A pallet stacker's leg runs on small rollers, and each needs an axle: 1,200 a year. From the roller's middle, two 6204 bearings (bore 20, width 14) are centred at 28 mm either side. The roller ends at 35, a 1 mm shim follows, then a 10 mm side plate from 36 to 46 with a reamed 20 mm hole. Each plate has an M5 set screw that comes down on the axle from above. The whole bogie swings in a slot 93 mm wide, so nothing may stand beyond 46.5. The worst load on one roller is 4.5 kN. Rollers wear out and are changed on customers' sites, indoors.

With the bearings close to the plates, bending is mild. Half the load, 2.25 kN, acts 13 mm from the middle of a plate: 29 Nm on a 20 mm round, or 37 MPa. A plain pin is therefore strong enough, and shoulders would only stop it sliding out when a roller is changed.

It is 92 mm long, flush with both plates, which leaves 0.5 mm to the slot on each side. The diameter is 19.99, so it slides through bearings and reamed holes by hand with hardly any play. The ends have 1 mm chamfers to lead it in.

I turn it from C45 bar, which resists the set screws better than mild steel, and blacken it, as that adds no thickness to the fit. The screws may still raise a burr. On the full round, with only 0.01 mm of play, even a small burr would jam in the plates and bearings when a roller is changed on site. So a groove 0.5 mm deep runs round the pin under each screw, with its middle 5 mm from the end, and a burr stays below the fit. Its floor is 5 mm wide and its walls slope at 45 degrees to 6 mm at the top. An M5 screw then clears them even 0.5 mm off the middle, and a shim that drops in rides out again as the pin is drawn. The 19 mm left there sees only 43 MPa even under the full 29 Nm. In each plate 3 mm of full round is left, which carries the 2.25 kN at 38 MPa, also mild for steel.

CAD program (FreeCAD, mm):

```python
"""Roller axle. It runs along z from one end at z = 0; the roller's middle is at z = 46."""

import FreeCAD as App
import Part
from FreeCAD import Vector

ROLLER_W = 70
BOGIE_T = 10


def turned(profile, z=0):
    """Revolves corners (radius, z) about the z axis, raised by z."""
    points = [Vector(r, 0, z + h) for r, h in profile]
    face = Part.Face(Part.makePolygon(points + points[:1]))
    return face.revolve(Vector(0, 0, 0), Vector(0, 0, 1), 360)


def pin(diameter, length, lead=1):
    r = diameter / 2
    return [(0, 0), (r - lead, 0), (r, lead), (r, length - lead), (r - lead, length), (0, length)]


ROLLER_AXLE = pin(19.99, ROLLER_W + 2 + 2 * BOGIE_T)
GROOVE = [(9.495, -2.5), (10.495, -3.5), (10.495, 3.5), (9.495, 2.5)]  # 0.5 deep and 5 wide at its floor, with 45 degree walls; keeps a burr below the fit
GROOVE_Z = (BOGIE_T / 2, ROLLER_AXLE[-1][1] - BOGIE_T / 2)  # under the plates' set screws

part = turned(ROLLER_AXLE)
for z in GROOVE_Z:
    part = part.cut(turned(GROOVE, z))

result = part
Part.show(result)
```
